- This flange joins the top of an oil diffusion pump to the underside of a customer's vacuum valve. The pump hangs from it.
- Valve side: old-series JIS B 2290 VG100, 185 mm outside, 12 mm thick, eight 12 mm holes on 160 mm. The holes straddle the line towards the pump's backing port. The valve's face is flat, so the groove for O-ring V-120 (4 mm cord, groove from 120 mm diameter) belongs here.
- Pump side: a stainless 304 barrel, 120.65 mm outside and 114.65 mm bore, on the same axis. Its end lies 8 mm below the valve's face. The joint must be vacuum tight, and the full bore must stay open.
- Load: up to 9 kg hangs on the bolts when the pump is vented. Under vacuum, air pressure pushes the faces together.
- It meets silicone oil vapour, acetone and alcohol, at an ultimate pressure of 3 x 10^-5 Pa.
- 200 a year.

The standard fixes the outline and bolt holes, so the choices left are the seal face and the joint to the barrel. Stainless 304 welds to the 304 barrel and stands the oil and solvents. A ring is plasma-cut from plate, then turned and drilled.

A socket 121.25 mm wide and 4 mm deep centres the barrel with 0.3 mm of play all round. The bore above it matches the barrel's 114.65 mm, so the seam can be welded from inside and leaves no crevice open to the vacuum. Welding distorts the ring, so the seal face and groove are finished afterwards.

The groove is 5 mm wide and 3 mm deep, which squeezes the 4 mm cord by 25%. It leaves a 2.7 mm land inside it and 5 mm of metal above the socket. Only a 145 mm face stands proud, by 2 mm, so the valve seats around the O-ring and the area to finish stays small.

The hanging load is slight: 88 N / 8 bolts = 11 N each on average.

CAD program (build123d, mm):

```python
"""Inlet flange: z = 0 is its underside, towards the pump, and the valve's face lies at z = 12."""

from collections import namedtuple
from build123d import *

BARREL_D, BARREL_WALL = 120.65, 3  # 4 3/4 inch tube
BARREL_R = BARREL_D / 2
BORE_R = BARREL_R - BARREL_WALL
WELD_PLAY = 0.6
Flange = namedtuple("Flange", "d thick face_d face_h pcd holes hole_d groove_d bore socket_d socket_h")  # weld socket
VG100 = Flange(185, 12, 145, 2, 160, 8, 12, 120, 2 * BORE_R, BARREL_D + WELD_PLAY, 4)
GROOVE_W, GROOVE_H, EDGE = 5, 3, 0.5
UP = (Align.CENTER, Align.CENTER, Align.MIN)
size = VG100

with BuildPart() as ring:
    Cylinder(size.d / 2, size.thick - size.face_h, align=UP)
    chamfer(ring.edges().filter_by(GeomType.CIRCLE), EDGE)
    Cylinder(size.face_d / 2, size.thick, align=UP)
    Hole(size.bore / 2)
    Cylinder(size.socket_d / 2, size.socket_h, align=UP, mode=Mode.SUBTRACT)
    with BuildSketch(Plane.XY.offset(size.thick)):
        Circle(size.groove_d / 2 + GROOVE_W)
        Circle(size.groove_d / 2, mode=Mode.SUBTRACT)
    extrude(amount=-GROOVE_H, mode=Mode.SUBTRACT)
    with PolarLocations(size.pcd / 2, size.holes, 180 / size.holes):
        Hole(size.hole_d / 2)

result = ring.part
```
